Between motor and cleaning roller of a floor robot, one intermediate wheel takes a toothed belt and drives the roller's gear; the whole drive must reduce about 7 to 1, and 100,000 are needed a year. It turns on a fixed 3 mm steel pin at about 2,800 rpm between faces 10.5 mm apart, and measured from the inner face the roller's acetal gear, module 0.6 with 36 teeth and 11.2 mm in radius, lies from 0.4 to 4.4 mm at 15.0 mm centres, while the belt, 2 mm pitch, 4 wide and 55 teeth long, runs from 5.9 to 9.9. The belt comes from a 16-tooth pulley 23.3 mm away that has a flange on its outer side only; the roller peaks at 0.22 N m, and a cover leaves a radius of 15.8 mm.

A 14-tooth pinion fits the 15 mm centres, and 44 belt teeth fit the belt's length. Together they give 36/14 x 44/16 = 7.1 to 1.

At 0.22 N m the pinion's teeth carry 0.22 / 0.0108 = 20 N. Over 4 mm of face, with a form factor of 0.3, that is 28 MPa, which nylon bears. It also runs against acetal, and unlike plastics wear each other less.

One flange, 0.9 mm thick and 30.2 across, stands between pinion and pulley. It keeps the belt off the roller's gear and clears that gear by 0.3 mm, or by 0.1 once the wheel has slid inward by the 0.2 mm of play at its inner end. The motor pulley guards the other side, so the belt slips on from outside, and the injection mould simply parts at the flange.

The pulley is cored from its open end down to a 1.8 mm web, so that the thick rim does not sink. The 3.2 mm bore runs the full 10.1 mm, which steadies the wheel against the belt's pull.

The part in FreeCAD (millimetres):

```python
"""Lay gear. Outward is -z, and z = 0 lies 0.4 mm out from the inner face."""

import math
import FreeCAD as App
import Part
from FreeCAD import Vector

PLAY = 0.2
LEAD = 0.3
SHIFT = 0.25
ADDENDUM = 0.9
BACKLASH = 0.05
ROLLER_STAGE = (0.6, 14, 36)
GEAR_X = -76
BELT_X = -81.5
BELT_PITCH = 2
BELT_W = 4
PULLEYS = (16, 44)


def sin(a):
    return math.sin(math.radians(a))


def cos(a):
    return math.cos(math.radians(a))


def tan(a):
    return math.tan(math.radians(a))


def polar(r, a):
    return Vector(r * cos(a), r * sin(a), 0)


def line(a, b):
    return Part.LineSegment(a, b).toShape()


def arc(a, b, c):
    return Part.Arc(a, b, c).toShape()


def prism(face, start, end):
    return face.translated(Vector(0, 0, start)).extrude(Vector(0, 0, end - start))


def teeth(stage):
    """Involute outline of a stage's pinion, with a tooth on +x."""
    module, count = stage[:2]
    pitch = module * count / 2
    base, tip, root = pitch * cos(20), pitch + module * (ADDENDUM + SHIFT), pitch - module * (1.2 - SHIFT)
    involute = lambda a: math.tan(a) - a
    thick = module * (math.pi / 2 + 2 * SHIFT * tan(20)) - BACKLASH
    half = lambda r: math.degrees(thick / (2 * pitch) + involute(math.radians(20)) - involute(math.acos(min(base / r, 1))))
    radii = [base, (base + tip) / 2, tip]
    edges = []
    for middle in (360 * k / count for k in range(count)):
        up, down = ([polar(r, middle + way * half(r)) for r in radii] for way in (-1, 1))
        feet = [polar(root, middle + a) for a in (-half(root), half(root), 360 / count - half(root))]
        edges += [
            line(feet[0], up[0]),
            arc(*up),
            line(up[2], down[2]),
            arc(*down[::-1]),
            line(down[0], feet[1]),
            line(feet[1], feet[2]),
        ]
    return Part.Face(Part.Wire(edges))


PULLEY_R = [n * BELT_PITCH / (2 * math.pi) for n in PULLEYS]


def pulley(count):
    """GT2 grooves, one on +x."""
    outside = count * BELT_PITCH / (2 * math.pi) - 0.254
    centre, groove, step = outside - 0.12, 1.36 / 2, 360 / count
    # half the angle that a groove takes from the outside
    half = math.degrees(math.acos((outside**2 + centre**2 - groove**2) / (2 * outside * centre)))
    edges = []
    for middle in (step * k for k in range(count)):
        edges += [
            arc(polar(outside, middle - half), polar(centre - groove, middle), polar(outside, middle + half)),
            arc(polar(outside, middle + half), polar(outside, middle + step / 2), polar(outside, middle + step - half)),
        ]
    return Part.Face(Part.Wire(edges))


flange, end = BELT_X - GEAR_X + 0.3, BELT_X - BELT_W - GEAR_X - 0.4

gear = prism(teeth(ROLLER_STAGE), flange + 0.9, 0.2)
gear = gear.fuse(Part.makeCylinder(PULLEY_R[1] + 1.1, 0.9, Vector(0, 0, flange)))
gear = gear.fuse(prism(pulley(PULLEYS[1]), end, flange)).removeSplitter()

# ring pocket, both walls drafted by 2 degrees
depth = flange - 0.9 - end
taper = depth * tan(2)
outer, inner = PULLEY_R[1] - 2.7, 3.2
pocket = Part.makeCone(outer, outer - taper, depth, Vector(0, 0, end))
pocket = pocket.cut(Part.makeCone(inner, inner + taper, depth, Vector(0, 0, end)))
gear = gear.cut(pocket)

# bore with a lead-in at the mouth
r = (3 + PLAY) / 2
gear = gear.cut(Part.makeCylinder(r, 0.2 - end, Vector(0, 0, end)))
gear = gear.cut(Part.makeCone(r + LEAD, r, LEAD, Vector(0, 0, end)))

result = gear.removeSplitter()
Part.show(result)
```
